Where a front arm stub leaves the centre ring of a drone, the corner toward the ring's front tube needs bracing in the level plane.

- Datum: the point where the two tube axes cross, x along the stub.
- Both tubes are 65 mm in diameter, with 141.2° between them.
- A removable hinge is clamped on the stub from x = 60 mm outward and must slide on after joining.
- One motor at peak torque turns the arm about the vertical with 90 N·m. Assume that this part takes it all.
- The seam where the two tubes meet must stay clear.
- It is fixed permanently, with no heat treatment after.
- Two a craft, 120 a year.

A flat plate in the plane of both axes does this job, laser-cut from 4 mm 6061-T6 and welded along both tubes.

On the stub it ends at x = 56 mm, 4 mm short of the hinge, and stands 26 mm high there. On the front tube there is more room, so it runs to 95 mm from the datum, measured along that tube, and tapers to 6 mm. Its inner corner is a round notch of 8 mm radius about the root of the tube seam. A straight clip 6 mm back along each tube wouldn't leave the seam free: across 141.2° it passes only 2 mm from the root, and the weld bead fills that. The notch still leaves 7 mm of metal to the larger hole.

Two holes, 14 and 8 mm, take out metal near the middle. They leave about 10 mm of plate toward the free edge. There the 90 N·m acts some 61 mm from the stub's axis, so the strip carries 1.5 kN over 40 mm², or about 37 MPa. As-welded metal allows 115.

The model, in build123d:

```python
"""Front end gusset. Drawn from z = 0 up; in place, its mid-plane at z = 2 holds both tube axes."""

from math import atan2, cos, degrees, radians, sin
from build123d import *

RING_X = 250
RING_Y = 395
MOTOR_XY = 990
ARM_ANGLE = degrees(atan2(MOTOR_XY - RING_Y, MOTOR_XY - RING_X))
HINGE_FRONT = 60
TUBE_D = 65
TUBE_R = TUBE_D / 2
MITRE_END = (180 - ARM_ANGLE) / 2
GUSSET_T = 4
GUSSET_NOTCH = 8  # radius about the tube seam's root, clear of its weld bead
UP = (0, 0, 1)
CUT = Mode.SUBTRACT


def polar(r, angle, about=(0, 0)):
    return about[0] + r * cos(radians(angle)), about[1] + r * sin(radians(angle))


def outline(corners, mode=Mode.ADD):
    """A polygon in the open sketch; a third number rounds that corner."""
    with BuildSketch() as sketch:
        Polygon(*[c[:2] for c in corners], align=None)
        for x, y, radius in [c for c in corners if len(c) == 3]:
            fillet(sketch.vertices().sort_by_distance((x, y, 0))[0], radius)
    add(sketch.sketch, mode=mode)


def plate(sketch, thickness):
    with BuildPart() as piece:
        extrude(sketch, thickness, dir=UP)
    return piece.part


def pierce(holes):
    """Round holes (x, y, d) in the open sketch."""
    for x, y, d in holes:
        with Locations((x, y)):
            Circle(d / 2, mode=CUT)


angle = 2 * MITRE_END
along = (HINGE_FRONT - 4, 26)
across = (95, 6)
holes = [(-10, 63, 8), (25, 50, 14)]
other_d = TUBE_D
thickness = GUSSET_T

r = other_d / 2
corner = ((r + TUBE_R * cos(radians(angle))) / sin(radians(angle)), TUBE_R)
foot = polar(r, angle - 90, polar(across[0], angle))
with BuildSketch() as flat:
    outline([corner, (along[0], TUBE_R), (along[0], TUBE_R + along[1], 2),
             (*polar(across[1], angle - 90, foot), 2), foot])
    pierce([*holes, (*corner, 2 * GUSSET_NOTCH)])

result = plate(flat.sketch, thickness)
```
